When a robotic mower touches something ahead, this piece must move back 6 mm, signal it and take the knock. With x rearward from the drive axle, y from the middle and z from the ground, the chassis has two sleeves at y ±129, z 90, from x -158 to -128, tapering from 10.9 to 10.4 mm bore. Round each sleeve stands a 19 mm spring that bears on the chassis at x -132, is 32 mm long at rest and has 0.8 N/mm. Sensors behind the chassis wall need ring magnets, 15 x 6 x 5 mm, at (-151.5, ±80, 88). Thread-forming screws 4.8 x 16 hold the magnets, and hold a 15 mm washer behind each sleeve that keeps the bumper on against its springs. Over the nose the shell leaves a slot from z 110 to z 128, which reaches y ±154 at its foot and ±130 at its top and has to be covered. The tyres begin at x -105. Knocks reach 140 N at the middle of the nose and 320 N in line with a sleeve, in mud, frost and sun. Plan for 30,000 a year.

PP bends without cracking and slides well in the sleeves, which suits a piece that is knocked daily. It must be an impact copolymer with carbon black, for plain PP turns brittle near 0 °C and cracks after long sun. It is injection moulded with 3 mm walls and drawn along the travel, so the posts and magnet bosses need no slides.

The two posts taper with their sleeves and keep about 0.8 mm of play along the whole length, enough for the bumper to skew when one corner is hit. Crossed fins at each post's root seat the spring at x -164. After 6 mm they meet the sleeve's end, so the knock goes into the chassis and not into the coils. A level web from post to post carries a hit on the nose outward.

The sides end at x -116, which leaves 5 mm to the tyres at full travel. A thin lip rises to z 126.5 behind the face and closes the slot under the shell. It reaches y ±135 at its top and ±157 at the slot's foot, and so laps 3 mm behind the shell's wall at each end. A lip that ended at ±123 and ±137 would leave 9 mm open at its top and 17 mm at the slot's foot, and let grass and mud in. The middle leans forward to 8.5 mm behind the face, under the shell's edge. The ends stand upright, 13 mm behind the face, for with the same lean they would run into the shell's wall. Because of the lap, the shell has to come off before the bumper.

The part in CadQuery (millimetres):

```python
"""Bumper."""

import math
import cadquery as cq

WALL = 3.0  # the bumper's walls
THIN = 2.4  # the lip
FINE_DRAFT = 0.5
HEAVY = dict(d=4.8, boss=9.6, pilot=3.9, clear=5.2)  # thread-forming screws for the bumper
BROW_Z = 128  # upper edge of the slot over the bumper
BROW_HALF = (130, 154)  # half width of that slot at its top and at its foot
BUMPER_X = -212
BUMPER_Z = (64, 77, 101, 107.5)  # lower edge, top of the notch, foot and top of the chamfer
BUMPER_END = (-116, 189)
BUMPER_NOTCH = (80, 118)  # half widths at its top, where the cut adds 8, and at its foot
BUMPER_TRAVEL = 6
BUMPER_WEB = (-170, 1.4)  # x and thickness of the free edge of the web behind its nose
POST_Y, POST_Z, POST_D = 129, 90, 10
POST_EAR_X = (-158, -128)  # ends of the sleeves on the chassis
BUMPER_SEAT_X, EAR_SEAT_X = POST_EAR_X[0] - BUMPER_TRAVEL, -132  # where the springs bear
BUMPER_SPRING = (19, 1.2, EAR_SEAT_X - BUMPER_SEAT_X, 41)  # outside, wire, fitted and free length
BUMPER_MAGNET = (-151.5, 80, 88)
AHEAD = cq.Vector(-1, 0, 0)
SIDES = (-1, 1)


def tan(degrees):
    return math.tan(math.radians(degrees))


def slab(width, height, root, tip, y=0):
    """A rectangle at the posts' height, from x = root to x = tip, widening by its draft."""
    growth = 2 * abs(tip - root) * tan(FINE_DRAFT)
    return (
        cq.Workplane("YZ", origin=(root, y, POST_Z))
        .rect(width, height)
        .workplane(offset=tip - root)
        .rect(width + growth, height + growth)
        .loft(ruled=True)
        .val()
    )


def boss(tip, d, length):
    """A drafted boss, d across at its tip, whose root lies ahead."""
    return cq.Solid.makeCone(d / 2, d / 2 + length * tan(FINE_DRAFT), length, cq.Vector(*tip), AHEAD)


def pilot(mouth, screw, depth):
    """The cored hole for a thread-forming screw, with a lead-in chamfer at its mouth."""
    r, lead = (screw["pilot"] + 0.1) / 2, 0.5
    return (
        cq.Workplane("XY", origin=mouth)
        .polyline([(0, 0), (0, r + lead), (-lead, r), (-depth, r - depth * tan(0.55)), (-depth, 0)])
        .close()
        .revolve(360, (0, 0, 0), (1, 0, 0))
    )


def bow(y, depth=0.0):
    """x of the bumper's face at y, depth behind it."""
    slope = y / 270 + (y / 332) ** 3
    return BUMPER_X + y * y / 540 + (y / 110) ** 4 + depth * math.hypot(1, slope)


def bumper_ring(z, fang, cheek, recess, depth, back):
    """The bumper's outline at the height z. Between the fangs its face stands back by recess."""
    corner = BUMPER_END[1] - 4 - depth * 0.85

    def tilt(x, y):
        return cq.Vector(x, y, z + (x - BUMPER_X) * tan(0.7))

    def face(y, extra=0.0):
        return tilt(bow(abs(y), depth) + extra, y)

    def end(side):
        return tilt(back, side * (BUMPER_END[1] - depth + (back - BUMPER_END[0]) * tan(2)))

    def knee(side):
        return tilt(bow(corner, depth) + 7, side * (BUMPER_END[1] - 0.8 - depth))

    edges = [
        cq.Edge.makeThreePointArc(face(-cheek, recess), face(0, recess), face(cheek, recess)),
        cq.Edge.makeLine(end(1), end(-1)),
    ]
    for s in SIDES:
        edges += [
            cq.Edge.makeLine(face(s * cheek, recess), face(s * fang)),
            cq.Edge.makeSpline([face(s * (fang + (corner - fang) * k / 3)) for k in range(4)]),
            cq.Edge.makeLine(face(s * corner), knee(s)),
            cq.Edge.makeLine(knee(s), end(s)),
        ]
    return cq.Wire.assembleEdges(edges)


def bumper_body(depth, back):
    low, _, shoulder, top = BUMPER_Z
    rows = [
        (low - 4, BUMPER_NOTCH[1] + 5, BUMPER_NOTCH[1] - 22, 17, depth - 1),
        (shoulder - depth * 0.4, 72, 62, 0, depth),
        (top - depth, 71, 61, 0, depth * 0.55 + 5),
    ]
    return cq.Solid.makeLoft([bumper_ring(*row, back) for row in rows], True)


def bumper_lip(depth, back):
    """The wall that closes the slot under the shell's nose, as a solid from depth behind its face to back. Its ends stand upright behind the shell's wall."""
    rings = []
    for z, half, setback in ((BUMPER_Z[3] - 2, BROW_HALF[1] + 9, 13), (BROW_Z - 1.5, BROW_HALF[0] + 5, 8.5)):
        half += depth
        face = [(bow(abs(y), (setback if abs(y) < half else 13) + depth), y) for y in (-half, -half / 2, 0, half / 2, half)]
        ring = cq.Workplane("XY", origin=(0, 0, z)).spline(face).lineTo(back, half).lineTo(back, -half).close()
        rings.append(ring.val())
    return cq.Solid.makeLoft(rings, True)


def under_bumper():
    low, notch = BUMPER_Z[:2]
    half = [(230, 20), (230, low), (BUMPER_NOTCH[1], low), (BUMPER_NOTCH[0] + 8, notch)]
    points = half + [(-y, z) for y, z in reversed(half)]
    return cq.Workplane("YZ", origin=(-260, 0, 0)).polyline(points).close().extrude(200)


def bumper_mouth():
    """What is cut from the bumper's top, so that a ledge stays."""
    face = [(bow(abs(y), 14.6), y) for y in (-168, -120, -60, 0, 60, 120, 168)]
    return (
        cq.Workplane("XY", origin=(0, 0, 100))
        .spline(face)
        .lineTo(-90, 176)
        .lineTo(-90, -176)
        .close()
        .extrude(15)
    )


def make_bumper():
    bumper = (
        cq.Workplane(obj=bumper_body(0, BUMPER_END[0]))
        .cut(bumper_body(WALL, -100))
        .cut(bumper_mouth())
        .cut(under_bumper())
        .union(bumper_lip(0, -135).cut(bumper_lip(THIN, -130)))
    )

    # guide posts, crossed fins that seat the springs and end the travel, and bosses for the magnets
    posts = []
    fin = BUMPER_SPRING[0] + 1
    for side in SIDES:
        posts += [
            boss((POST_EAR_X[1], side * POST_Y, POST_Z), POST_D - 0.4, 80),
            boss((BUMPER_MAGNET[0], side * BUMPER_MAGNET[1], BUMPER_MAGNET[2]), HEAVY["boss"], 70),
            slab(2, fin, BUMPER_SEAT_X, -200, side * POST_Y),
            slab(fin, 2, BUMPER_SEAT_X, -200, side * POST_Y),
        ]
    # a web that carries a knock on the nose out to the posts
    posts.append(slab(2 * POST_Y, BUMPER_WEB[1], BUMPER_WEB[0], BUMPER_X))
    core = bumper_body(WALL / 2, -100)
    bumper = bumper.union(cq.Workplane().newObject([post.intersect(core) for post in posts]))

    core = bumper_body(WALL - 0.4, -100)
    for side in SIDES:
        magnet = (BUMPER_MAGNET[0], side * BUMPER_MAGNET[1], BUMPER_MAGNET[2])
        bumper = bumper.cut(pilot((POST_EAR_X[1], side * POST_Y, POST_Z), HEAVY, 46))
        bumper = bumper.cut(pilot(magnet, HEAVY, 60).intersect(core))
    return bumper


result = make_bumper()
```
